Two identical gears turn the drive through a right angle inside a toy's wheel turret, at equal speeds. Design the one gear that serves both places; with two per toy we need 400,000 a year.

The shafts are 2 mm knurled steel, one vertical and one horizontal, and their axes meet. From that point, the vertical shaft's lower end is 2.0 mm up. On each shaft a collar, 3.2 in diameter and 0.6 thick, has its near face at 4.6 mm; it is there to take the gear's thrust. The room round them ends 5.3 mm from the meeting point along both shafts, 4.75 mm to the sides and 4.4 mm below.

The torque is 12 mN·m running and 36 for a moment at stall. Speed is 200 rpm, in grease.

Equal speeds and one part for both shafts make this a 45 degree mitre gear. I choose 12 teeth, with module 0.5 where the pitch radius is 3 mm. The gear fills the length from 2.2 to 4.6 mm, so its back rests on the collar and pressing it home sets the mesh.

Left to run out on their cone, the teeth would reach a radius of 5.7 mm at the back, past the 4.75 mm wall. I cut them off at 8 mm diameter. The back of each tooth then carries little, but it still stiffens the gear.

At stall, 36 mN·m at 3 mm is 12 N on a tooth. Spread over about 1.8 mm of working face that is some 45 MPa, acceptable in acetal for a moment only. The 1.96 mm bore grips the knurl at 2% strain, with 0.67 mm of wall under the teeth at the small end.

The part in CadQuery (millimetres):

```python
"""Bevel gear. One of a pair of mitre gears; the origin is the apex of its cones. Its teeth are those of the spur gear on the back cone."""

import math
import cadquery as cq

GEAR_BORE = 1.96
MODULE = 0.5
BACKLASH = 0.06
BEVEL_TEETH, BEVEL_D, BEVEL_SPAN = 12, 8, (2.2, 4.6)


def involute(angle):
    return math.tan(angle) - angle


def half_tooth(teeth, shift, radius):
    """Half the angle that a tooth of 20 degrees takes up at that radius."""
    pressure = math.radians(20)
    base = MODULE * teeth / 2 * math.cos(pressure)
    thickness = MODULE * (math.pi / 2 + 2 * shift * math.tan(pressure)) - BACKLASH
    return thickness / (MODULE * teeth) + involute(pressure) - involute(math.acos(min(base / radius, 1)))


def toothed(teeth, flank):
    """The outline of a gear from three points (radius, angle) of its flank, root to tip."""
    def at(k, way, i):
        radius, angle = flank[i]
        turn = 2 * math.pi * k / teeth + way * angle
        return radius * math.cos(turn), radius * math.sin(turn)
    outline = cq.Workplane("XY").moveTo(*at(0, -1, 0))
    for k in range(teeth):
        if k > 0:
            outline = outline.lineTo(*at(k, -1, 0))
        outline = (
            outline.threePointArc(at(k, -1, 1), at(k, -1, 2))
            .lineTo(*at(k, 1, 2))
            .threePointArc(at(k, 1, 1), at(k, 1, 0))
        )
    return outline.close()


virtual = BEVEL_TEETH * math.sqrt(2)
pitch = MODULE * virtual / 2
flank = []
for radius in (pitch - 1.2 * MODULE, pitch + 0.2 * MODULE, pitch + 0.9 * MODULE):
    flank.append((radius / (2 * pitch - radius), half_tooth(virtual, 0, radius) * math.sqrt(2)))

outlines = [toothed(BEVEL_TEETH, [(r * z, a) for r, a in flank]).translate((0, 0, z)).val() for z in BEVEL_SPAN]
blank = cq.Workplane("XY").circle(BEVEL_D / 2).circle(GEAR_BORE / 2).extrude(6)
gear = cq.Workplane(obj=cq.Solid.makeLoft(outlines, True)).intersect(blank)

result = gear
```
